- Loose wires lie in front of a small hub that turns at 2,600 rpm. This part keeps them off it.
- Datum: the front face of the circuit board behind the hub; distances run forward, on the hub's axis.
- Hub: 15 mm across, from 2.4 to 8.4 mm. Nothing turns beyond that.
- Board: two 2.2 mm holes at 11.7 mm radius, opposite each other, for M2 x 12 screws. These also hold the board. Small components stand on it round the hub.
- A plug and three thick wires stand outside a 21 mm circle, away from the two screws.
- Surroundings: insulating oil at up to 60 MPa. The space is first pumped empty of air, so none may stay trapped.
- It carries no load but the wires' own springiness.
- 200 a year.

A cup over the hub does the job. At 200 a year a mould isn't worth its price, and the cup is too small and thin to be pleasant to machine, so it is printed from PA12 powder. Nylon also can't scrape the wires' insulation as a metal edge would.

The bore is 17 mm, which leaves 1 mm round the hub, and the closed end stands 0.7 mm in front of it. With 1 mm walls the cup is 19 mm across and stays inside the 21 mm circle. Its front edge is rounded to 2 mm where wires rest on it.

Two feet, 5 mm wide and 2 mm thick, go under the board's own screws, so no fastener is added. The rim stands on the feet, 2 mm above the board, and clears the components. That gap, with a 2 mm hole in the middle of the closed end, lets air out and oil in.

CAD program (OpenSCAD, mm):

```openscad
// Wire guard. It stands on the Hall board on two feet; its rim clears the board's parts.

$fn = 96;
eps = 0.01;

SCREW_GRIP = 3;
WEB_AT = 40;
LEAD_R = 11.7;
PLATE_BOSS_L = 4;
PLATE_AT = WEB_AT - SCREW_GRIP - PLATE_BOSS_L;
BOARD_T = 1.6;
BOARD_HOLE_D = 2.2;
BOARD_SCREW_R = LEAD_R;
SPACER_L = 3;
BOARD_AT = PLATE_AT - SPACER_L;
SENSOR_AT = 24;
SENSOR_BOSS_L = 4;
SENSOR_HUB_AT = SENSOR_AT - SENSOR_BOSS_L;
// keeps the wires off the turning hub
GUARD_BORE = 17;
GUARD_WALL = 1;
GUARD_GAP = 0.7;
GUARD_FOOT_W = 5;
GUARD_FOOT_T = 2;
GUARD_VENT_D = 2;
GUARD_L = BOARD_AT - BOARD_T - SENSOR_HUB_AT + GUARD_GAP + GUARD_WALL;

outside = GUARD_BORE + 2 * GUARD_WALL;

// A turned cylinder from z = bottom to z = top, with its top edge rounded to radius r.
module round_top(d, bottom, top, r) {
    rotate_extrude()
        hull() {
            translate([0, bottom]) square([d / 2, top - r - bottom]);
            translate([0, bottom]) square([d / 2 - r, top - bottom]);
            translate([d / 2 - r, top - r]) circle(r);
        }
}

difference() {
    union() {
        linear_extrude(GUARD_FOOT_T)
            hull()
                for (side = [-1, 1])
                    translate([side * BOARD_SCREW_R, 0]) circle(d = GUARD_FOOT_W);
        round_top(outside, GUARD_FOOT_T, GUARD_L, 2 * GUARD_WALL);
    }
    round_top(GUARD_BORE, -eps, GUARD_L - GUARD_WALL, GUARD_WALL);
    // vent
    translate([0, 0, GUARD_FOOT_T])
        cylinder(d = GUARD_VENT_D, h = GUARD_L - GUARD_FOOT_T + eps);
    // board screws
    for (side = [-1, 1])
        translate([side * BOARD_SCREW_R, 0, -eps])
            cylinder(d = BOARD_HOLE_D, h = GUARD_FOOT_T + 2 * eps);
}
```
